We need the seal between the two halves of an outdoor electrical box: IP66, -30 to 50 °C, opened now and then for repair.

It lies in a groove in the lid, 2.5 mm wide and 3 mm deep. At 18 places pairs of nibs narrow the groove to 1.8 mm. A tongue on the base, 1.3 mm wide, enters by 1.5 mm when the halves meet hard.

Take the box centre as datum. The groove's centre line has two long sides of radius 1,988.3 that cross the y axis at ±45.45, two ends of radius 329 that cross the x axis at ±118.45, and corners of radius 10.45.

The squeeze should be 15 to 30%, and the rubber must not fill the groove. Quantity: 30,000 a year.

A round cord suits a groove closed by a tongue: it needs little force at first touch and has room to spread sideways. With 1.5 mm left in the closed groove, a 2 mm cord is squeezed by 25%, well inside the allowed range. Its section is 3.14 mm² in 2.5 x 1.5 = 3.75 mm², so 84% of the room ahead of the tongue is filled and the halves can still meet. Between the nibs that room is only 1.8 x 1.5 = 2.7 mm², but the 1.3 mm tongue leaves another 0.5 x 1.5 = 0.75 mm² at its sides: the cord fills 91% of 3.45 mm², and the halves meet there too.

The nibs, 1.8 mm apart, pinch the 2 mm cord and hold it while the lid is turned over.

Silicone stays soft at -30 °C and recovers after the box has been opened. I have it compression moulded to the groove's own outline as one closed ring. Cut cord would be cheaper to tool, but its glued joint is a place to leak.

The model, in FreeCAD:

```python
"""Gasket."""

import math

import FreeCAD as App
import Part
from FreeCAD import Vector

BOX_PLAN = (121, 48, 118, 44.5, 13)  # half length, half width, corner x, corner y, corner radius
GASKET_D = 2
GASKET_INSET = 2.55


def bowed(plan, inset=0):
    """An outline of four flat arcs with round corners."""
    length, width, x, y, corner = plan
    end_radius = (y ** 2 + (length - x) ** 2) / (2 * (length - x))
    side_radius = (x ** 2 + (width - y) ** 2) / (2 * (width - y))
    end_centre = Vector(length - end_radius, 0, 0)
    side_centre = Vector(0, width - side_radius, 0)

    # the corner's centre lies one corner radius inside both flat arcs
    between = side_centre - end_centre
    distance = between.Length
    along = between / distance
    across = Vector(-along.y, along.x, 0)
    p = end_radius - corner
    q = side_radius - corner
    t = (p ** 2 - q ** 2 + distance ** 2) / (2 * distance)
    centre = end_centre + along * t + across * math.sqrt(p ** 2 - t ** 2)

    # ends and middle of the corner arc
    to_end = (centre - end_centre).normalize()
    to_side = (centre - side_centre).normalize()
    to_middle = (to_end + to_side).normalize()
    a = centre + to_end * (corner - inset)
    m = centre + to_middle * (corner - inset)
    b = centre + to_side * (corner - inset)

    points = [
        Vector(a.x, -a.y, 0), Vector(length - inset, 0, 0),
        Vector(a.x, a.y, 0), Vector(m.x, m.y, 0),
        Vector(b.x, b.y, 0), Vector(0, width - inset, 0),
        Vector(-b.x, b.y, 0), Vector(-m.x, m.y, 0),
        Vector(-a.x, a.y, 0), Vector(inset - length, 0, 0),
        Vector(-a.x, -a.y, 0), Vector(-m.x, -m.y, 0),
        Vector(-b.x, -b.y, 0), Vector(0, inset - width, 0),
        Vector(b.x, -b.y, 0), Vector(m.x, -m.y, 0),
    ]
    points.append(points[0])
    return Part.Wire([Part.Arc(*points[i:i + 3]).toShape() for i in range(0, 16, 2)])


line = bowed(BOX_PLAN, GASKET_INSET)
first = line.Edges[0]
circle = Part.Circle(
    first.valueAt(first.FirstParameter),
    first.tangentAt(first.FirstParameter),
    GASKET_D / 2,
)
circle.XAxis = Vector(0, 0, 1)
gasket = line.makePipeShell([Part.Wire([circle.toShape()])], True, False)

result = gasket
Part.show(result)
```
